Job: turn the wrist of a robot's arm. The part sits on a 20 mm shaft with a 6 mm parallel key, clamped by a KM4 nut (32 mm across) against the inner ring of a 6005 bearing, 32 mm across. Between ring and nut there are 18 mm. The bearing's housing stands 3 mm proud of the ring on your side, and doesn't turn.

The motor's pinion has 18 teeth of module 1.25, 20° pressure angle and 14 mm width. Its axis is 36.25 mm from the shaft's.

A proximity switch on the nut's side looks at a radius of 19 mm and must find one home position in each turn.

The wrist gives 17 N m, with peaks of 25, in both directions, and stops and starts under load. Greased, inside a closed forearm. 100 a year.

The centres fix the tooth count: 2 × 36.25/1.25 − 18 = 40. At a peak of 25 N m on a 25 mm pitch radius, the teeth carry 1 kN. That is a lot for module 1.25 with reversing load, so I use 42CrMo4 and harden the teeth after hobbing. The bore is ground last, so that it runs true to the shaft.

The teeth are as wide as the pinion's, 14 mm. A boss 4 mm long and 31 across fills the rest of the 18 mm and bears on the bearing's inner ring alone. It also keeps the teeth 1 mm clear of the housing.

The bore has a broached keyway, 2.8 mm deep. For the home position, a blind hole of 4 mm is drilled 3 deep in the nut's side at 19 mm radius. Its edge stays 1 mm outside the nut, so the switch always sees it.

The model, in build123d:

```python
"""Roll gear."""

from math import acos, cos, pi, radians, sin, tan
from build123d import *

UP = (0, 0, 1)
DOWN = (0, 0, -1)
SIDES = (1, -1)
KEYS = {8: (2, 2, 1.2, 1), 12: (4, 4, 2.5, 1.8), 20: (6, 6, 3.5, 2.8), 22: (6, 6, 3.5, 2.8), 25: (8, 7, 4, 3.3)}


def both(*values):
    return [s * v for v in values for s in SIDES]


ROLL_MODULE, ROLL_TEETH, ROLL_GEAR_W, ROLL_BACKLASH = 1.25, (40, 18), 14, 0.1
HOME_SWITCH = (-19, 0)
ON_TOP, BELOW = (Align.CENTER, Align.CENTER, Align.MIN), (Align.CENTER, Align.CENTER, Align.MAX)


def frame(origin, z=UP, x=None):
    return Plane(origin, x_dir=x, z_dir=z).location


def block(xs, ys, zs, mode=Mode.ADD):
    with Locations(tuple(sum(v) / 2 for v in (xs, ys, zs))):
        Box(*(abs(b - a) for a, b in (xs, ys, zs)), mode=mode)


def boss(points, out, d, height):
    with Locations(*(frame(p, out) for p in points)):
        Cylinder(d / 2, height, align=ON_TOP)


def holes(points, out, d, depth, lead_in=0):
    """Holes from points on a face whose outward direction is out."""
    with Locations(*(frame(p, out) for p in points)):
        Cylinder(d / 2, depth, align=BELOW, mode=Mode.SUBTRACT)
        if lead_in:
            Cone(d / 2, d / 2 + lead_in, lead_in, align=BELOW, mode=Mode.SUBTRACT)


def keyway(d, z0, z1, sides=(1,)):
    width, _, _, deep = KEYS[d]
    for s in sides:
        block((0, s * (d / 2 + deep)), both(width / 2), (z0, z1), Mode.SUBTRACT)


def gear_outline(module, teeth, backlash):
    """Involute teeth of 20 degrees, one of them on +X."""
    pitch, pressure = module * teeth / 2, radians(20)
    base, tip, root = pitch * cos(pressure), pitch + module, pitch - 1.25 * module
    involute = lambda r: tan(acos(min(base / r, 1))) - acos(min(base / r, 1))
    half = lambda r: (pi * module / 2 - backlash) / 2 / pitch + involute(pitch) - involute(r)
    start = max(base, root)
    radii = [start + (tip - start) * f for f in (0, 0.15, 0.4, 0.7, 1)]
    at = lambda r, a: (r * cos(a), r * sin(a))
    with BuildSketch() as sketch:
        with BuildLine():
            for k in range(teeth):
                a, step = 2 * pi * k / teeth, 2 * pi / teeth
                for s in SIDES:
                    Spline(*(at(r, a + s * half(r)) for r in radii))
                    if start > root:
                        Line(at(root, a + s * half(start)), at(start, a + s * half(start)))
                ThreePointArc(at(tip, a - half(tip)), at(tip, a), at(tip, a + half(tip)))
                ThreePointArc(at(root, a + half(start)), at(root, a + step / 2), at(root, a + step - half(start)))
        make_face()
    return sketch.sketch


with BuildPart() as part:
    extrude(gear_outline(ROLL_MODULE, ROLL_TEETH[0], ROLL_BACKLASH), ROLL_GEAR_W)
    boss([(0, 0, 0)], UP, 31, ROLL_GEAR_W + 4)
    holes([(0, 0, ROLL_GEAR_W + 4)], UP, 20, ROLL_GEAR_W + 4, 0.3)
    keyway(20, 0, ROLL_GEAR_W + 4)
    holes([(*HOME_SWITCH, 0)], DOWN, 4, 3)  # the mark that the home switch sees

result = part.part
```
